Between a robot's shoulder motor and its oil-filled reducer sits one plate, which centres both in the upper arm. Heights count from the reducer's seat, negative toward the motor.

- Reducer: flange 160 mm, register 110 × 2.5 high; twelve M6 on a 144 circle from 15° run through into the arm. Its teeth lie at radius 51.
- Arm: seat at −12, bore 132. Wall openings of 11.5 mm at 120°, 180° and 240°, height −6.
- Motor: face at −18, register 95 × 2.5 high, four M6 × 18 on a 115 circle at 45°, flange 8 thick. Its shaft is ground to 25 mm up to height −2.
- Oil must not reach the motor, and must be drained, levelled and filled through the wall openings.
- Peak 800 N m between reducer and arm; shaft speed 4,560 rpm.
- The arm has its protective earth from the motor's cable, through the motor's body and this plate.
- 3,000 a year.

Every fit here is round and on one axis, so this is a lathe part in 6061-T6, drilled on the mill afterwards. It stays bare, as an anodised skin would insulate the arm from its earth. A 160 mm flange, 12 thick, lies between reducer and arm, and a 6 mm spigot centres it in the arm. The twelve screws at about 9 kN hold 12 × 9,000 × 0.15 × 0.072 = 1,170 N m by friction, above the peak.

Oil is kept in at two places. A 35 × 7 mm shaft seal sits in a bore from −10 to −3, on the ground part of the shaft. Round the reducer's register a corner 1.2 mm deep squeezes a 1.5 mm O-ring by a fifth. The motor's threads are blind for the same reason.

Each port is a 4 mm drilling from the rim, with an M6 thread for a plug and a flat for its washer. It ends in a 6 mm well that reaches out to the teeth's radius, where the oil collects, so the bath drains well.

CAD program (CadQuery, mm):

```python
"""Shoulder adapter."""

import math
import cadquery as cq

WIDE_PLAY = 0.12  # comes off pilots over 100
LEAD_IN = 0.5
PITCH = {6: 1}
CLEARANCE = {6: 6.6}

# The reducer lies on z = 0
GEAR_FLANGE, GEAR_PILOT = 160, 110
GEAR_CIRCLE, GEAR_COUNT, GEAR_M = 144, 12, 6
GEAR_SIZE = 40

MOTOR_PILOT, MOTOR_CIRCLE, MOTOR_M = 95, 115, 6
MOTOR_FLANGE, MOTOR_LAND = 8, 25

THICK, SPIGOT, BOSS = 12, 132, 6
SEAL = (35, 7)  # outside, width
SCREW = 18
PORTS = (240, 180, 120)  # oil baths: the angles of the drain, level and filling ports

OIL_PLUG = (6, 8)
OIL_FLAT = 1.5
OIL_WAY = 4
OIL_WELL = 6
ORING_CORD = 1.5


def polar(radius, angle):
    return radius * math.cos(math.radians(angle)), radius * math.sin(math.radians(angle))


def drill(d, depth):
    """A pointed drilling that goes down from the origin."""
    r = d / 2
    points = [(0, 0), (r, 0), (r, -depth), (0, -depth - r * math.tan(math.radians(20)))]
    return cq.Workplane("XZ").polyline(points).close().revolve(360, (0, 0, 0), (0, 1, 0)).val()


def tap(m, depth):
    """A tapped hole that goes down from the origin, with the drilling under it."""
    r, drilled = round(m - PITCH[m] + 0.01, 1) / 2, depth + 2 * PITCH[m]
    points = [(0, 0), (m / 2, 0), (m / 2, -depth), (r, -depth), (r, -drilled),
              (0, -drilled - r * math.tan(math.radians(20)))]
    return cq.Workplane("XZ").polyline(points).close().revolve(360, (0, 0, 0), (0, 1, 0)).val()


c = LEAD_IN
low, spigot, seal = -THICK - BOSS, (SPIGOT - WIDE_PLAY) / 2, SEAL[0] / 2
groove, squeezed, shaft = GEAR_PILOT / 2 + 1.3 * ORING_CORD, 0.8 * ORING_CORD, MOTOR_LAND / 2 + 1
profile = [
    (groove, 0), (GEAR_FLANGE / 2 - c, 0), (GEAR_FLANGE / 2, -c), (GEAR_FLANGE / 2, -THICK), (spigot, -THICK),
    (spigot, low + c), (spigot - c, low), (MOTOR_PILOT / 2 + c, low), (MOTOR_PILOT / 2, low + c), (MOTOR_PILOT / 2, low + 3),
    (shaft, low + 3), (shaft, -3 - SEAL[1]), (seal, -3 - SEAL[1]), (seal, -3 - c), (seal + c, -3),
    (GEAR_PILOT / 2, -3), (GEAR_PILOT / 2, -squeezed), (groove, -squeezed),
]

piece = cq.Workplane("XZ").polyline(profile).close().revolve(360, (0, 0, 0), (0, 1, 0))

# Clearance holes for the reducer's flange screws
piece = (
    piece.copyWorkplane(cq.Workplane("XY"))
    .polarArray(GEAR_CIRCLE / 2, 180 / GEAR_COUNT, 360, GEAR_COUNT)
    .hole(CLEARANCE[GEAR_M])
)

# Tapped holes for the motor screws, from below
motor_tap = tap(MOTOR_M, SCREW - MOTOR_FLANGE + 2 * PITCH[MOTOR_M])
piece = (
    piece.copyWorkplane(cq.Workplane("YX", origin=(0, 0, low)))
    .polarArray(MOTOR_CIRCLE / 2, 45, 360, 4)
    .cutEach(lambda loc: motor_tap.moved(loc), True)
)

# The wells reach out to the reducer's teeth, the lowest place of the bath
well_radius = 1.27 * GEAR_SIZE - OIL_WELL / 2
flat = GEAR_FLANGE / 2 - OIL_FLAT
m, length = OIL_PLUG

for angle in PORTS:
    # The flat on the rim that the plug seals on
    port = cq.Plane(origin=(*polar(flat, angle), -THICK / 2), xDir=(0, 0, 1), normal=(*polar(1, angle), 0))
    piece = piece.cut(cq.Workplane(port).rect(30, 40).extrude(5))

    well = drill(OIL_WELL, (THICK + OIL_WELL) / 2)
    piece = piece.cut(cq.Workplane(obj=well.moved(cq.Location((*polar(well_radius, angle), 0)))))

    for tool in (drill(OIL_WAY, flat - well_radius), tap(m, length + 1)):
        piece = piece.cut(cq.Workplane(obj=tool.moved(cq.Location(port))))

result = piece
```
